A control-cabinet power supply takes its mains wires in push-in terminals. This part clamps one wire against a copper contact face.

- Wires: 0.75–2.5 mm², stiff or ferruled, pushed in by hand. Each must hold a 50 N pull.
- Datum: the housing's front wall and the contact face, along which the wire runs. The wire leaves a 3 mm throat 6.6 mm behind that wall.
- A second copper face, parallel to the first and 18 mm from it, can take the reaction. The nylon housing must not.
- The rear wall is 14.9 mm behind the front wall. The slot is 3.4 mm wide at its front.
- A 2.5 mm screwdriver, parallel to the wire and 5.6 mm from the contact face, frees the wire. A fixed rib stops the moving end after about 20°.
- Ten years in warm air without upkeep.
- 150,000 a year.

Friction alone will not hold 50 N. I estimate a clamping force of up to 14 N; at a friction of 0.3 on two faces that holds 2 × 0.3 × 14 = 8.4 N. The part is therefore a hairpin whose free leg leans 60° to the wire, away from the entry. A wire going in pushes the leg aside; a wire pulled out drags the leg's sheared edge into the conductor.

It is sheared from 0.55 mm stainless 301 spring strip and formed. It is not tumbled, since that would round the edge.

The fixed leg lies on the second copper face, so the clamping force stays in metal. The 3.2 mm width slides into the 3.4 mm slot. Lengthwise there is 0.2 mm of play: the spring is 14.7 mm long, and the walls are 14.9 mm apart. If the fixed leg filled the whole distance, a spring slightly too long would keep the rear wall from seating when it is welded on. Left free, the 15.6 mm leg would reach 0.3 mm past the contact face, so it is preloaded even without a wire.

The bow has an outer radius of 3.2 mm and flexes along with both legs. I estimate 0.65% strain at full opening, still to be tested.

CAD program (OpenSCAD, mm):

```openscad
// Medium spring. z runs along the wire from the housing's outer face, and y from the wire entry's axis toward the contact face.
// The front wall, from which the brief measures, is at z = 4.6, and the contact face at y = 1.2.

$fn = 96;

PANEL_T = 2;
PLAY = 0.1;

// Medium clamp: 0.75 to 2.5 mm2 stripped 10, collared ferrules to 1.5 mm2
room = 4.2;
span = 18;
throat = 1.2;
bar_t = 0.6;
bar_r = 0.5;
spring_t = 0.55;
bow = 3.2;

// Input block
proud = 1.5;
depth = 21;

CELL_T = 1;
PLUG_H = 1.5;
SLOPE = 60;
PRELOAD = 0.3;
END_PLAY = 0.2;  // between the fixed leg's end and the rear wall

// Points of a bow about the origin: its fixed leg runs along v, and its free leg opens toward u.
function hairpin(r, opening, fixed, free) =
    let (steps = ceil($fn * (180 - opening) / 360))
    [
        [-r, fixed],
        for (i = [0:steps])
            let (a = 180 + i * (180 - opening) / steps)
            [r * cos(a), r * sin(a)],
        [r * cos(opening) + free * sin(opening), free * cos(opening) - r * sin(opening)]
    ];

function reverse(points) = [for (i = [len(points) - 1:-1:0]) points[i]];

module folded_strip(r, t, opening, fixed, free) {
    polygon(concat(
        hairpin(r, opening, fixed, free),
        reverse(hairpin(r - t, opening, fixed, free))
    ));
}

// Where (z) the housing widens behind the power supply's front panel, on which it bears when a wire is pulled.
shoulder = proud + PANEL_T + PLAY;

// The free edges (x) of the copper bar's two flanges, whose inner sides are the copper faces.
cage_x = (room + bar_t) / 2 - room + PLAY;

spring_width = room - PLAY - bar_t - 0.6 * bar_r;

// Centre (y, z) of a clamp spring's bow.
y = throat - span + bow;
z = shoulder + CELL_T + bow;

leg_length = (span + PRELOAD - bow * (1 + cos(SLOPE))) / sin(SLOPE);

translate([cage_x, y, z])
    rotate([90, 0, 90])
        linear_extrude(height = spring_width)
            folded_strip(bow, spring_t, SLOPE, depth - PLUG_H - END_PLAY - z, leg_length);
```
